- Outer shell of a toy coupe whose bonnet and front roof swing up as a robot. 200,000 a year, for rough play indoors.
- Datum: x toward the tail from 67 mm behind the front axle, y from the centre line, z from the floor.
- It is lowered over the standing robot, 58.6 mm wide, and the hung doors.
- Chassis towers end at x/±y/z = -96/19.5/25.5, -39.5/37/36 and 98/35.5/41.
- Tyres: 38 mm, y 37.5 to 49.5, axles at x -67 (z 19.5) and 73 (z 19).
- Doors: x -33 to 32, with pegs at y ±44, z 15 in cradles open outward. The shell closes these.
- Door hooks: 3 mm wide, at x -13, z 23.5 to 29.5. They reach out through the flanks, and are in place before the shell. Each works between two lugs of its door, 8 mm wide over both, which reach in through the flank to y ±36 when the door is shut.
- Sills on the chassis: x -33 to 32, with their top at z 9.8 under the shell's inner flanks.
- The shut robot's back, 1.5 mm thick, lies flush and needs rests near x -67, y ±20, for 3 N each.
- Wing pin: 2 mm, x 86, z 48.3. The wing is 2.8 mm thick, lies flush when shut, and turns on lugs 3.4 mm wide at y ±9.4.
- Lamps in nose and tail.
- Envelope: 250 x 110 x 75 mm.

The shell has to drop over finished work, and that decides most of its shape. The roof opening is 59.6 mm wide, which leaves 0.5 mm on each side of the robot. Slots in the door jambs come down over the cradles and shut the pegs in, so the doors need no fastening of their own.

I mould it in ABS with 1.5 mm walls. The core forms the inside. A slide on each flank forms the door recess and arches, and another forms the grille under its lip.

Six bosses of 5.5 mm stand on the chassis towers, with 2.08 mm pilot holes for 2.6 mm screws from below. The arches clear the front tyres by about 1 mm.

Two ledges hang from the bonnet and reach 2.1 mm under the robot's back, 1.55 mm below the surface, so the panel lies flush. The wing's pin lies in open saddles under the deck, so it can be put in from below.

The model, in FreeCAD:

```python
"""Body."""

import math
import FreeCAD as App
import Part
from FreeCAD import Vector

X, Y, Z = Vector(1, 0, 0), Vector(0, 1, 0), Vector(0, 0, 1)
SIDES = (-1, 1)
WALL, THIN, GAP, GLUE = 1.5, 1.3, 0.5, 0.05  # shell wall, inner wall, shut line round moving panels, bond line
DRAFT, SLIGHT = 1, 0.6  # degrees, on walls and on ribs and core pins
COVE, ROOT = 0.75, 0.6  # radii of the inside corners between walls, and at the roots of ribs and bosses
PIN = 2
PIN_RUN = 2.2
SCREW_L = 6
PILOT = 1.84
BOSS = 5
BIG_SCREW_L = 8
BIG_PILOT = 2.08
BIG_BOSS = 5.5
SILL_Z = 7
LINES = [
    (-120, 23.5, (9, 23), (19, 22), (29, 21), (37, 19), (43, 14), 45),
    (-106, 32.5, (11, 32), (22, 29.5), (32, 28.5), (39, 26), (45, 18), 46.5),
    (-92, 37.5, (13, 37), (25, 34.5), (36, 37.5), (44, 35.5), (47.5, 22), 48.5),
    (-80, 41, (15, 40.5), (28, 38), (39, 42), (46, 40.5), (48.5, 26), 49.5),
    (-67, 45, (19, 43.5), (31, 41.5), (40, 44.5), (46, 43), (48.5, 28), 49.5),
    (-53, 50.5, (26, 46), (34, 44), (40.5, 44.5), (46, 42.5), (48, 28), 49),
    (-36, 57.5, (28, 52), (36, 48.5), (40.5, 45), (44.5, 42), (46, 26), 48),
    (-21, 62.5, (27, 58), (35, 53.5), (40, 45.5), (44, 42.5), (45.5, 25), 47.8),
    (-6, 64.8, (26, 62), (34, 57), (40, 46), (44, 43), (45.5, 25), 47.8),
    (10, 65, (25, 62.5), (33.5, 57.5), (40, 46.5), (44, 43.5), (45.5, 25), 47.8),
    (28, 64.3, (21, 62), (32, 57), (40, 47), (44.5, 44), (46, 25), 48),
    (44, 62, (15, 60.5), (29, 56), (40, 49), (46, 45.5), (47.5, 26), 48.7),
    (60, 58.5, (11, 57.8), (27, 55), (40, 52), (46.5, 48.5), (48.5, 29), 49.5),
    (76, 55, (10, 54.7), (26, 54), (39, 53.5), (46, 50.5), (48.5, 30), 49.5),
    (94, 52.5, (10, 52.3), (25, 52.5), (37, 52.5), (44.5, 49.5), (48, 30), 49),
    (118, 47, (10, 46.8), (23, 47), (33, 46.5), (40, 44), (45, 28), 46.5),
]
SINK = ((0, 1.05), (0.2, 1.05), (0.45, 1.05), (0.55, 1.05), (0.9, 0.8), (1, 0.1), (1, 0))  # how far in and down each line moves for 1 of wall
BULGE = (0.02, 0.04, 0.06, 0.025, 0)  # crown of the panels between the lines, as a part of their width
LIP_Z, NOSE_R, CORNER_R, TAIL_R = 26, 55, 8, 90
ENDS = [
    (2, -118.2, (-106.5, 37), -85, 95, (107, 42), 114.6),
    (22, -116.6, (-101.5, 37), -82, 94.6, (106.6, 42), 114.2),
    (LIP_Z, -119.5, (-103, 37), -81.6, 94.5, (106.5, 42), 114.1),
    (36, -115.5, (-98.5, 37), -79, 94.2, (106, 42), 113.5),
    (70, -108, (-84, 37), -68, 84, (93, 41), 104),
]
FRONT_X, REAR_X, WHEEL_R, ARCH_R, HALF_WIDTH = -67, 73, 19, 20.6, 50
OPENING = [(-106.3, 0), (-106.3, 10.2), (-78, 13.9), (-66.8, 13.9), (-66.8, 24), (-58, 24.5), (-54.6, 29), (-50, 29.8), (7.9, 29.8), (7.9, 0)]
LEDGE = (-70, -64, 17, 23)  # x and y of the two ledges that the shut robot lies on
CORNER_PANE = [(-50, 29.7), (-49.5, 31.5), (-39, 37.5), (-30, 36.2), (-27.5, 36.6), (-17.5, 32.3), (-20, 29.7)]  # the windscreen's corners stay on the body, so that it can be lowered over the robot
REAR_ROOF = [(12, 0), (12, 15.5), (36, 11), (40, 0)]
DECK = [(44, 0), (44, 14.5), (39, 17.5), (28, 29.5), (43.5, 40.5), (53, 40.5), (69.4, 36.3), (79.3, 25), (83.6, 15), (83.6, 0)]
WING_T, RECESS, WING_TIP_X = 2.8, 3.1, 45  # the wing's thickness and the depth of the deck under it; both are less ahead of WING_TIP_X
TAIL_LAMP = [(97.8, 0), (97.8, 11), (104.8, 14), (104.8, 0)]
TAIL_SCREW = (92, 0, 44.6)  # holds the tail lens, and with it the wing's pin
HEADLAMP = [(-104.5, 23), (-95, 29.5), (-87.5, 40.5), (-93.5, 40.8), (-98.5, 35.5)]
CREASES = [[(-108, 11.6), (-89, 20.2), (-62, 26.2), (-62, 28.4), (-89.5, 21.6)], [(-98, 20), (-81, 30.6), (-63, 36.6), (-63, 38.4), (-81.6, 32.2)],
           [(-109.5, 17), (-94.2, 27.7), (-85.4, 40.9), (-86.7, 41), (-94.9, 29.1)]]  # two ridges along each side of the bonnet, and the headlamp's brow
CREASE_H = 0.45
GRILLE = [(0, 21.2), (11.7, 21.2), (15.5, 19.3), (11.2, 16.3), (10.7, 12.2), (0, 12.2)]
INTAKE = [(14, 16), (22.5, 20.5), (39.5, 21), (36, 12), (18.5, 10.5)]
SCOOP = [(37, 45.5), (47, 47), (52.5, 40), (46, 24), (52, 8), (40, 8), (33.5, 23), (40, 41)]
TAIL_CUT = [(88, 0), (88, 10), (106, 24), (125, 24), (125, 0)]
VENT = [(-45.5, 42), (-38.5, 41), (-34, 20), (-37, 8), (-44.5, 8), (-42, 22)]
BODY_SCREWS = [(-96, 19.5, 25.5), (-39.5, 37, 36), (98, 35.5, 41)]  # x, y, and the height where boss and tower meet
REAR_JAMB = ((33, 35), (37, 47), (9, 49))  # spans of x, y and z that hold its inside corner
BODY_COVES = [(((70, 86), (15, 42.5), (51.5, 53)), COVE), (((54, 84), (15, 40), (47, 51.3)), 0.5),
              (((-34, 33), (41, 41.5), (25, 40)), ROOT), (((-36, -34.5), (43.5, 46), (19, 40)), COVE)]  # the same, with a radius: under the deck, in it, in the doors' recesses and at the front jambs
DOOR_X0 = -33
DOOR_X1 = 32
DOOR_HINGE = (44, 15)
DOOR_PEG = 2.8
CRADLE_Y, CRADLE_W, CRADLE_TOP = (38.6, 45.2), 2.6, 18.2  # the chassis's cradles of the doors' pegs
DOOR = [(DOOR_X0, 13.5), (DOOR_X0, 42.5), (-27, 47.5), (-16, 53, 30), (0, 56.6, 40), (17, 56.6, 30), (24, 54.5), (25.5, 46.5), (DOOR_X1, 43), (DOOR_X1, 13.5)]
FLANK = [(41.6, 0), (41, 41), (37.6, 43.6), (36, 46), (31.8, 53.5), (31.5, 70), (60, 70), (60, 0)]  # the recessed flank behind a door, (y, z)
PORT = (-20, 5.5, 39.5)  # its opening for the door's hook and lugs, open at the foot: from x, to x, top
HIP = (-1, 59.5)
BACK_FOOT = 50.2
WING_HINGE = (86, 48.3)
WING_LUG_Y = 9.4
WING_LUG_W = 3.4
PIN_STOP_Y = 11.5  # the stop at the left end of the wing's pin; the tail lens stops the right end
FLOOR_Z = SILL_Z + WALL
CHASSIS_Y = 45.6


def top(z):
    """Sketch plane seen from above: (x, y); it grows upward."""
    return lambda u, v, h: Vector(u, v, z + h)


def side(y):
    """Sketch plane seen from the car's left: (x, z); it grows toward -y."""
    return lambda u, v, h: Vector(u, y - h, v)


def front(x):
    """Sketch plane across the car: (y, z); it grows toward the tail."""
    return lambda u, v, h: Vector(x + h, u, v)


def refined(shape):
    """The shape with its split faces and edges merged; a lone solid comes without its compound."""
    try:
        upgrade = Part.ShapeUpgrade.UnifySameDomain(shape, True, True, True)
        upgrade.allowInternalEdges(False)
        upgrade.build()
        shape = upgrade.shape()
    except (AttributeError, TypeError):
        shape = shape.removeSplitter()
    return shape.Solids[0] if len(shape.Solids) == 1 else shape


def fuse(shape, *others):
    return refined(shape.fuse([solid for other in others for solid in other.Solids]))


def cut(shape, *tools):
    return refined(shape.cut([solid for tool in tools for solid in tool.Solids]))


def common(shape, other):
    return refined(shape.common(other))


def rect(u0, u1, v0, v1):
    return [(u0, v0), (u1, v0), (u1, v1), (u0, v1)]


def flipped(points, axis=1):
    return [(p[0], -p[1], *p[2:]) if axis else (-p[0], *p[1:]) for p in points]


def both(points, axis=1):
    """A whole outline from its half; axis names the coordinate that changes sign."""
    return list(points) + flipped([p for p in points if p[axis]], axis)[::-1]


def grown(points, by):
    """The outline moved outward. A third number is a corner's radius."""
    turn = math.copysign(1, sum(a[0] * b[1] - b[0] * a[1] for a, b in zip(points, points[1:] + points[:1])))
    out = []
    for a, p, b in zip(points[-1:] + points[:-1], points, points[1:] + points[:1]):
        at = Vector(*p[:2])
        u, v = (at - Vector(*a[:2])).normalize(), (Vector(*b[:2]) - at).normalize()
        shifted = at + (u + v).cross(Z) * (turn * by / (1 + u.dot(v)))
        out.append((shifted.x, shifted.y, *(max(r + by * math.copysign(1, turn * u.cross(v).z), 0.05) for r in p[2:])))
    return out


def contour(plane, points, height=0):
    """A closed wire of lines, with an arc at each corner that has a radius."""
    bends = []
    for a, p, b in zip(points[-1:] + points[:-1], points, points[1:] + points[:1]):
        at, r = Vector(*p[:2]), p[2] if len(p) > 2 else 0
        bend = [at]
        if r:
            u, v = (Vector(*a[:2]) - at).normalize(), (Vector(*b[:2]) - at).normalize()
            half = u.getAngle(v) / 2
            bend = [at + u * (r / math.tan(half)), at + (u + v).normalize() * (r / math.sin(half) - r), at + v * (r / math.tan(half))]
        bends.append([plane(q.x, q.y, height) for q in bend])
    edges = []
    for here, after in zip(bends, bends[1:] + bends[:1]):
        if len(here) > 1:
            edges.append(Part.Arc(*here).toShape())
        if (here[-1] - after[0]).Length > 1e-5:
            edges.append(Part.makeLine(here[-1], after[0]))
    return Part.Wire(edges)


def tiers(plane, *levels):
    """A solid through outlines at several heights over the plane: (height, outline), ..."""
    return Part.makeLoft([contour(plane, points, h) for h, points in levels], True, True)


def prism(plane, points, height, draft=0):
    """An outline extruded from the plane; it narrows by the draft as it goes."""
    if not draft:
        return Part.Face(contour(plane, points)).extrude(plane(0, 0, height) - plane(0, 0, 0))
    return tiers(plane, (0, points), (height, grown(points, -abs(height) * math.tan(math.radians(draft)))))


def rod(at, way, d, length, draft=0):
    """A round bar from a point along a direction; it narrows by the draft as it goes."""
    if draft:
        return Part.makeCone(d / 2, d / 2 - length * math.tan(math.radians(draft)), length, Vector(at), way)
    return Part.makeCylinder(d / 2, length, Vector(at), way)


def pilot(at, way, d, depth):
    """The room of a pilot hole for a tapping screw."""
    return rod(Vector(at) - way * 0.1, way, d, depth + 0.1, SLIGHT)


def middle(edge):
    return edge.valueAt(edge.getParameterByLength(edge.Length / 2))


def corners(solid, way=-1, least=45, where=lambda edge: True):
    """Of the edges that are asked for, those where its faces meet in a sharp inside corner, or for way = 1 in an outside one."""
    asked = {edge.hashCode() for edge in solid.Edges if not edge.Degenerated and where(edge)}
    met, found = {}, []
    for face in solid.Faces:
        for edge in face.Edges:
            key = edge.hashCode()
            if key not in asked:
                continue
            normal = face.normalAt(*face.Surface.parameter(middle(edge)))
            along = edge.tangentAt(edge.getParameterByLength(edge.Length / 2))
            if edge.Orientation == "Reversed":
                along = along * -1
            if key in met and math.degrees(normal.getAngle(met[key])) > least and normal.cross(met[key]).dot(along) * way > 0:
                found.append(edge)
            met[key] = normal
    return found


def within(point, spans):
    """Whether the point or its mirror image lies in these spans of x, y and z."""
    return all(low <= c <= high for c, (low, high) in zip((point.x, abs(point.y), point.z), spans))


def slot(a, b, width):
    """The outline of a round-ended bar from a to b."""
    a, b = Vector(*a), Vector(*b)
    along = (b - a).normalize() * (width / 2)
    across = Z.cross(along)
    return [(p.x, p.y, width / 2) for p in (a - along - across, b + along - across, b + along + across, a - along + across)]


def moved(points, du, dv):
    return [(p[0] + du, p[1] + dv, *p[2:]) for p in points]


def hand(points, s, axis=1):
    """The outline as it is for s = 1, mirrored for s = -1."""
    return list(points) if s > 0 else flipped(points, axis)


def at_y(point, y):
    """A point of the side view, at y."""
    return Vector(point[0], y, point[1])


def between(rows, x):
    """The row of sizes at x, on curves that pass through all rows and never overshoot them."""
    k = max(i for i, r in enumerate(rows[:-1]) if r[0] <= x or i == 0)
    rates = [[(v - u) / (b[0] - a[0]) for u, v in zip(a, b)] for a, b in zip(rows, rows[1:])]
    slopes = [rates[0], *([2 * p * q / (p + q) if p * q > 0 else 0 for p, q in zip(a, b)] for a, b in zip(rates, rates[1:])), rates[-1]]
    h = rows[k + 1][0] - rows[k][0]
    t = (x - rows[k][0]) / h
    return [(1 + 2 * t) * (1 - t) ** 2 * a + t * (1 - t) ** 2 * h * p + t * t * (3 - 2 * t) * b + t * t * (t - 1) * h * q for a, b, p, q in zip(rows[k], rows[k + 1], slopes[k], slopes[k + 1])]


def spline(points):
    curve = Part.BSplineCurve()
    curve.interpolate(Points=list(points), Parameters=[0.0, 0.5, 1.0])
    return curve.toShape()


SKINS = {}  # by depth


def skin(depth=0.0):
    """The coachwork as one solid, or all that lies deeper than depth under its surface."""
    if depth in SKINS:
        return SKINS[depth]
    rows = [(r[0], 0, r[1], *r[2], *r[3], *r[4], *r[5], *r[6], r[7], SILL_Z - 2 - depth) for r in LINES]
    sections, count = [], 22
    for k in range(count):
        x, *sizes = between(rows, rows[0][0] + (rows[-1][0] - rows[0][0]) * k / (count - 1))
        right = [Vector(x, y - depth * dy, z - depth * dz) for y, z, (dy, dz) in zip(sizes[::2], sizes[1::2], SINK)]
        panels = [(a, (a + b) * 0.5 + X.cross(b - a) * crown, b) for a, b, crown in zip(right[1:], right[2:], BULGE)]
        left = [[Vector(p.x, -p.y, p.z) for p in panel[::-1]] for panel in panels[::-1]]
        edges = [spline(panel) for panel in (*left, (left[-1][-1], right[0], right[1]), *panels)]
        sections.append(Part.Wire([*edges, Part.makeLine(right[-1], left[0][0])]))
    SKINS[depth] = Part.makeLoft(sections, True, False, False, 8)
    return SKINS[depth]


def ends(depth=0.0):
    """All that lies between nose and tail, deeper than depth; inside, the lip over the grille is left out."""
    rows = [r for r in ENDS if not depth or r[0] != LIP_Z]
    return tiers(top(0), *[(z, grown(both([(nose, 0, NOSE_R), (*corner, CORNER_R), (flank, 53), (haunch, 53), (*rear, CORNER_R), (tail, 0, TAIL_R)]), -depth)) for z, nose, corner, flank, haunch, rear, tail in rows])


def layer(outer, inner, within):
    """The part of a solid that lies between two depths under the coachwork's surface."""
    return cut(common(within, skin(outer)), skin(inner))


def column(points, z=18):
    """All that stands over an outline seen from above."""
    return prism(top(z), points, 80 - z)


CRADLES = (DOOR_X0 - 0.6 - CRADLE_W / 2, DOOR_X1 + 0.6 + CRADLE_W / 2)
DOOR_RECESS = grown([(DOOR_X0, 2), *moved(DOOR[1:-1], 0, 0.4), (DOOR_X1, 2)], GAP - 0.1)


def door_recess(s, wall=0.0):
    """The room that a door lies in; if a wall is given, the room and the wall round it."""
    flank = prism(front(DOOR_X0 - 5), hand(grown(FLANK, wall), s, 0), DOOR_X1 - DOOR_X0 + 10)
    outline = grown(DOOR_RECESS, wall)
    if wall:
        return common(flank, prism(top(1), rect(outline[0][0] + 0.15, outline[-1][0] - 0.15, -58, 58), 68, -SLIGHT))
    return common(flank, prism(side(s * 31), outline, -s * 25, -SLIGHT))


def deck(wall=0.0):
    """The rooms that the wing and its tips lie in; if a wall is given, the rooms and the wall round them."""
    room = column(grown(both(DECK), wall), 38)
    tips = common(room, column(rect(WING_TIP_X - 1.5 - wall, 100, -50, 50)))
    return [cut(room, skin(RECESS - WING_T + WALL + 0.66 * wall)), cut(tips, skin(RECESS + wall))]


def cabin(wall=WALL):
    """The room inside the body."""
    room = common(skin(wall), ends(wall))
    for step in deck(wall):
        room = cut(room, step)
    return cut(room, *[door_recess(s, wall) for s in SIDES])


def arch(x, by=0.0):
    r = ARCH_R + by
    return [(x - r - 0.4, 0), (x + r + 0.4, 0), (x + r - 0.4, WHEEL_R + r, r - 0.5), (x - r + 0.4, WHEEL_R + r, r - 0.5)]


def wing_slot(s):
    return rect(WING_HINGE[0] - 13, WING_HINGE[0] + 5, s * WING_LUG_Y - WING_LUG_W / 2 - 0.4, s * WING_LUG_Y + WING_LUG_W / 2 + 0.4)


def door_notch(x, s, by=0.0):
    """The slot in a jamb that comes down over a cradle, and shuts the door's peg in."""
    outline = [(CRADLE_Y[0] - 1, 1), (DOOR_HINGE[0] + DOOR_PEG / 2 + 0.3, 1), (DOOR_HINGE[0] + DOOR_PEG / 2 + 0.05, CRADLE_TOP + 0.2), (CRADLE_Y[0] - 0.8, CRADLE_TOP + 0.2)]
    return prism(front(x - CRADLE_W / 2 - 0.3), hand(grown(outline, by), s, 0), CRADLE_W + 0.6)


def ledge(s):
    """It hangs from the bonnet, and reaches into the opening under the robot's back."""
    block = prism(top(39.5), hand(rect(*LEDGE), s), 8, -DRAFT)
    return cut(common(block, skin(0.7)), cut(column(both(OPENING)), skin(WALL + GLUE)))


body = common(skin(), ends())
body = fuse(body, *[tiers(side(s * 45), (0, arch(x, 3.8)), (-s * (HALF_WIDTH - 45), arch(x, 1))) for s in SIDES for x in (FRONT_X, REAR_X)])  # flares
body = fuse(body, *[common(tiers(side(s * y), (0, fairing), (-s * (rise - y), grown(fairing, -1.9))), skin(-1.3)) for s in SIDES for fairing, y, rise in ((SCOOP, 40, 49.2), (VENT, 42, 48.7))])
body = fuse(body, layer(-0.4, 1, column(both(REAR_ROOF))))
body = fuse(body, *[common(column(hand(ridge, s), 27), skin(-CREASE_H)) for s in SIDES for ridge in CREASES])
room = cabin().Solids[0]
body = cut(body, room.makeFillet(COVE, corners(room, 1, where=lambda e: within(middle(e), REAR_JAMB))))
body = cut(body, prism(top(SILL_Z), rect(-130, 130, -60, 60), -10), prism(side(60), TAIL_CUT, 120))
for step in deck():
    body = cut(body, step)
body = cut(body, prism(top(18), both(OPENING), 52), rod(at_y(HIP, -OPENING[-2][1]), Y, 2 * (HIP[1] - BACK_FOOT) + 2.2, 2 * OPENING[-2][1]))  # the roof's tail swings down in the round
body = cut(body, *[door_recess(s) for s in SIDES])
body = cut(body, *[prism(side(s * 35), [(PORT[0] - 0.5, 1), (PORT[1] + 0.5, 1), (PORT[1], PORT[2]), (PORT[0], PORT[2])], -s * 10) for s in SIDES],
           *[prism(side(s * 41), arch(x, -0.05), -s * 12, -SLIGHT) for s in SIDES for x in (FRONT_X, REAR_X)], *[door_notch(x, s) for s in SIDES for x in CRADLES])
body = fuse(body, *[ledge(s) for s in SIDES])
body = cut(body, *[tool for s in SIDES for tool in (prism(top(24), hand(HEADLAMP, s), 22), cut(column(hand(CORNER_PANE, s), 40), skin(0.6)), prism(front(-96), hand(grown(INTAKE, -0.9), s, 0), -24, -4), prism(top(44), wing_slot(s), 15))])
screws = [(x, s * y, z) for s in SIDES for x, y, z in BODY_SCREWS]
saddles = [prism(top(WING_HINGE[1] - PIN / 2 - 0.1), moved(rect(-2.8, 2.8, -0.8, 0.8), WING_HINGE[0], s * (WING_LUG_Y - 3)), 8, -DRAFT) for s in SIDES]  # of the wing's pin
stop = prism(top(WING_HINGE[1] - PIN), rect(WING_HINGE[0] - 2.5, WING_HINGE[0] + 2.5, -PIN_STOP_Y - 1.3, -PIN_STOP_Y - 0.2), 8, -DRAFT)  # at the pin's left end
body = fuse(body, *[common(post, skin(0.7)) for post in (*[rod(at, Z, BIG_BOSS, 16, -DRAFT) for at in screws], *saddles, stop, rod(TAIL_SCREW, Z, BOSS, 12, -DRAFT))])
sills = prism(top(1), rect(DOOR_X0 - 4, DOOR_X1 + 4, -CHASSIS_Y - 0.3, CHASSIS_Y + 0.3), FLOOR_Z + THIN + 0.2 - 1)  # the inner flanks close over the sills
body = cut(body, *[pilot(at, Z, BIG_PILOT, BIG_SCREW_L - 0.8) for at in screws], pilot(TAIL_SCREW, Z, PILOT, SCREW_L - 0.5), prism(side(WING_LUG_Y), slot(WING_HINGE, (WING_HINGE[0], 40), PIN_RUN), 2 * WING_LUG_Y),
           sills, prism(front(-108), both(GRILLE, 0), -12, -4), prism(top(44), both(TAIL_LAMP), 15))
for spans, radius in BODY_COVES:
    body = refined(body.makeFillet(radius, corners(body, where=lambda e: within(middle(e), spans))))


def root(p):
    """Whether the point lies at the root of a boss; the middle pair stands on a crease, and is left sharp."""
    return any(BOSS / 2 < math.dist((x, y), (p.x, abs(p.y))) < BIG_BOSS / 2 + 0.35 for x, y, _ in (*BODY_SCREWS[::2], TAIL_SCREW))


body = refined(body.makeFillet(ROOT, corners(body, least=20, where=lambda e: all(root(p) for p in (middle(e), *[v.Point for v in e.Vertexes])))))

result = body
Part.show(result)
```
